- Four of these hang a drone's liquid tank and its tray from the hub.
- Datum: the underside of the hub's lower plate. The tray's top lies 136.4 mm below it and must be held at that distance.
- Top: the plate is 3 mm thick. Its seat is a 12.3 mm round hole narrowed to 8.3 mm between two flats. An M5 × 12 screw with a 15 mm washer, 1 mm thick, comes from above.
- Bottom: an M5 × 12 screw comes up through the 4 mm tray.
- Between them the rod passes a dry column through the tank, 20 mm wide at its narrowest, and a guide with a 12.3 mm bore.
- The lower screw is tightened when the rod's top can't be reached.
- Load: up to 400 N of pull each, in a hard landing.
- 400 a year.

The pull is small: 400 N on an M5 thread is 28 MPa. What matters is length, and that the rod can't turn when the lower screw is tightened blind.

So the top ends in two flats, 8 mm across, that sit in the plate's seat and stop it turning. They are 2.7 mm high in a 3 mm plate. The washer therefore bears on the plate and pulls it down onto the rod's shoulders, not onto the rod's end. The full length is 139.1 mm, with 136.4 mm below the shoulders.

A 12 mm bar fits the guide and leaves a solid wall round the M5 threads. These are 13 mm deep at both ends, so the 12 mm screws can't bottom.

The rod is turned from 6061, with the flats milled, and then anodised. It weighs about 41 g; in steel it would weigh nearly three times as much.

The model, in CadQuery:

```python
"""Tie rod. It stands on z = 0, the tray's top; its shoulders, at z = 136.4, meet the underside of the hub's lower plate."""

import cadquery as cq

ROOT_Z = 363
PLATE_T, PLATE_GAP = 3, 46
LOWER_PLATE_Z = ROOT_Z - PLATE_GAP / 2 - PLATE_T
TANK_LOWER = [(238, 190, 50), (226, 188, 50), (206, 116, 50)]  # the underside
TANK_BOTTOM = TANK_LOWER[-1][0]
TANK_PAD_FITTED = 5.4
TRAY_TOP = TANK_BOTTOM - TANK_PAD_FITTED
ROD_D, ROD_TAP, ROD_L = 12, 13, LOWER_PLATE_Z - TRAY_TOP  # tapped M5 at both ends
ROD_FLATS = (8, 2.7)


def spanner_flats(across, z0, z1, count=2):
    """What is milled away between two heights to leave flats, the first of them toward +x."""
    return (
        cq.Workplane("XY", origin=(0, 0, z0))
        .polarArray(0.75 * across, 0, 360, count)
        .rect(across / 2, 2 * across)
        .extrude(z1 - z0)
    )


d = ROD_D
length = ROD_L + ROD_FLATS[1]
depth = ROD_TAP
flats = ROD_FLATS

rod = (
    cq.Workplane("XY")
    .circle(d / 2)
    .extrude(length)
    .edges("%CIRCLE")
    .chamfer(0.5)
    .faces("<Z")
    .workplane()
    .hole(5, depth)
    .faces(">Z")
    .workplane()
    .hole(5, depth)
    .cut(spanner_flats(flats[0], length - flats[1], length))
)

result = rod
```
